The floor of a servo case closes a 40.4×19.9 mm housing at z 5.8 mm above the case's underside. It takes the lasting pull, about 100 N each, of four 2 mm screws at (±17.8, ±7.6) from the middle, whose heads, 3.5 mm across and 1.3 mm high, may not stand proud. Inside, motor terminals reach down to z 1.5 and a circuit board, its underside at z 8.2, must not drop; a rubber lead seal with a 6.6×3.9 mm neck sits half in this part, centred on the seam at the +x end, and 200,000 covers a year are needed from straight-opening moulds for dusty use.

The terminals set the floor: 1.2 mm thick, it leaves 0.3 mm under them. The screws need more depth, so each corner has an open pocket with its seat at z 1.5, and a head lies 0.2 mm inside the underside. From each seat a post about 4.2 mm across rises to the seam and passes the pull straight into the housing. Under a head the pressure is 100 / 5.8 = 17 MPa, which suits glass-filled nylon.

Walls of 1.7 mm leave room at the seam for a dust lip 0.8 mm thick and 0.9 mm high, broken only at the posts and the lead. Four ribs end 0.25 mm below the board: they keep it in place without clamping it.

Half the lead's notch is cut into the seam edge, open upward, so the moulding leaves a plain two-part tool. The lower outside edges are bevelled, 0.9 mm in over a height of 2.5 mm.

The part in CadQuery (millimetres):

```python
"""Bottom cover."""

import math
import cadquery as cq

CASE_L, CASE_W, CORNER_R = 40.4, 19.9, 1.0
LOW_SEAM = 5.8
DRAFT = 0.6
SEAM_BREAK = 0.15
BOTTOM_WALL = 1.7
LIP_T = 0.8
LIP_H = 0.9
LIP_PLAY = 0.12
RIB_T = 1.0
RIB_ROOT = 1.1
LEAD_IN = 0.3
INSIDE_R = 0.3
SCREW_X, SCREW_Y = 17.8, 7.6
SCREW_SEAT, POCKET_R = 1.5, 2.0
POST_D = 4.2
SCREW_HOLE = 2.2
LIP_GAP_D = POST_D + 0.4
CORNERS = [(i * SCREW_X, j * SCREW_Y) for i in (-1, 1) for j in (-1, 1)]
FLOOR_T = 1.2
BEVEL_IN, BEVEL_H = 0.9, 2.5
STAGE_4 = (0.6, 10, 27, 0.3, 25, 0.03)


def centres(stage):
    return stage[0] * (stage[1] + stage[2]) / 2


X_OUT = CASE_L / 2 - 10.2
X_MID = X_OUT - centres(STAGE_4)
BOARD_Z = 8.2
BOARD_LEDGE, BOARD_PROP_W, BOARD_PLAY = 7.2, 1.3, 0.25
NOTCH_W = 6.6
NOTCH_H = 3.4
FLANGE_W = 8.2


def lean(height):
    """How far a drafted wall moves in over that height."""
    return abs(height) * math.tan(math.radians(DRAFT))


def rounded(length, width, radius):
    return cq.Sketch().rect(length, width).vertices().fillet(radius)


def outline(inset=0.0):
    """The plan of the case, set in from its size at the lower seam."""
    return rounded(CASE_L - 2 * inset, CASE_W - 2 * inset, max(CORNER_R - inset, 0.6))


def drafted(plan, z0, z1, angle=DRAFT):
    """A plan at z0, drawn up or down to z1 and narrowing on the way."""
    return cq.Workplane("XY", origin=(0, 0, z0)).placeSketch(plan).extrude(z1 - z0, taper=angle)


def peg(d, z0, z1, places):
    """A drafted boss or cored hole: d across at z0, narrowing toward z1."""
    return (
        cq.Workplane("XY", origin=(0, 0, z0))
        .pushPoints(places)
        .circle(d / 2)
        .extrude(z1 - z0, taper=DRAFT)
    )


def grommet_notch():
    """Half of the notch lies on each side of the lower seam; its sides lean out toward the seam."""
    side = [(NOTCH_W / 2 - 0.15, -NOTCH_H / 2), (NOTCH_W / 2, 0), (NOTCH_W / 2 - 0.15, NOTCH_H / 2)]
    return (
        cq.Workplane("YZ", origin=(CASE_L / 2 - BOTTOM_WALL - LIP_PLAY, 0, LOW_SEAM))
        .polyline(side + [(-y, z) for y, z in reversed(side)])
        .close()
        .extrude(2 * BOTTOM_WALL)
    )


def bottom_room():
    """The inside of the bottom cover, round the corner posts and the screw pockets' backs."""
    return (
        drafted(outline(BOTTOM_WALL), LOW_SEAM + LIP_H, FLOOR_T)
        .faces("<Z")
        .edges()
        .fillet(INSIDE_R)
        .cut(peg(POST_D + 0.1, FLOOR_T, LOW_SEAM + LIP_H, CORNERS))
        .cut(peg(2 * (POCKET_R + RIB_T), FLOOR_T, SCREW_SEAT + RIB_T, CORNERS))
    )


edge_z, foot = LOW_SEAM - SEAM_BREAK, lean(LOW_SEAM - SEAM_BREAK - BEVEL_H)
bevel = (
    cq.Workplane("XY")
    .placeSketch(outline(foot + BEVEL_IN), outline(foot).moved(cq.Location((0, 0, BEVEL_H))))
    .loft(ruled=True)
)
cover = drafted(outline(), edge_z, BEVEL_H).union(drafted(outline(), edge_z, LOW_SEAM, angle=45)).union(bevel)

# Dust lip between the corner posts
lip = drafted(outline(BOTTOM_WALL - LIP_T), LOW_SEAM, LOW_SEAM + LIP_H).faces(">Z").edges().chamfer(LEAD_IN)
cover = cover.union(lip).cut(peg(LIP_GAP_D, LOW_SEAM + LIP_H, LOW_SEAM, CORNERS))
cover = cover.cut(bottom_room())

# Open corner pockets for the screw heads
for x, y in CORNERS:
    pocket = drafted(rounded(4 * POCKET_R, 4 * POCKET_R, POCKET_R - 0.1), 0, SCREW_SEAT)
    cover = cover.cut(pocket.translate((x + math.copysign(POCKET_R, x), y + math.copysign(POCKET_R, y), 0)))
cover = cover.cut(peg(SCREW_HOLE + 0.1, LOW_SEAM, SCREW_SEAT, CORNERS))

# Four ribs end just under the board and keep it in its bay
ribs = (
    cq.Workplane("XY", origin=(0, 0, FLOOR_T))
    .pushPoints([(x, side * (BOARD_LEDGE + BOARD_PROP_W / 2)) for x in (X_MID, X_OUT) for side in (-1, 1)])
    .rect(RIB_ROOT, BOARD_PROP_W)
    .extrude(BOARD_Z - BOARD_PLAY - FLOOR_T, taper=DRAFT)
)
cover = cover.union(ribs)

# Lower half of the grommet's notch
cover = cover.cut(grommet_notch())
flange_gap = drafted(cq.Sketch().rect(2, FLANGE_W + 0.4), LOW_SEAM + LIP_H, LOW_SEAM)
cover = cover.cut(flange_gap.translate((CASE_L / 2 - 1, 0, 0)))

result = cover
```
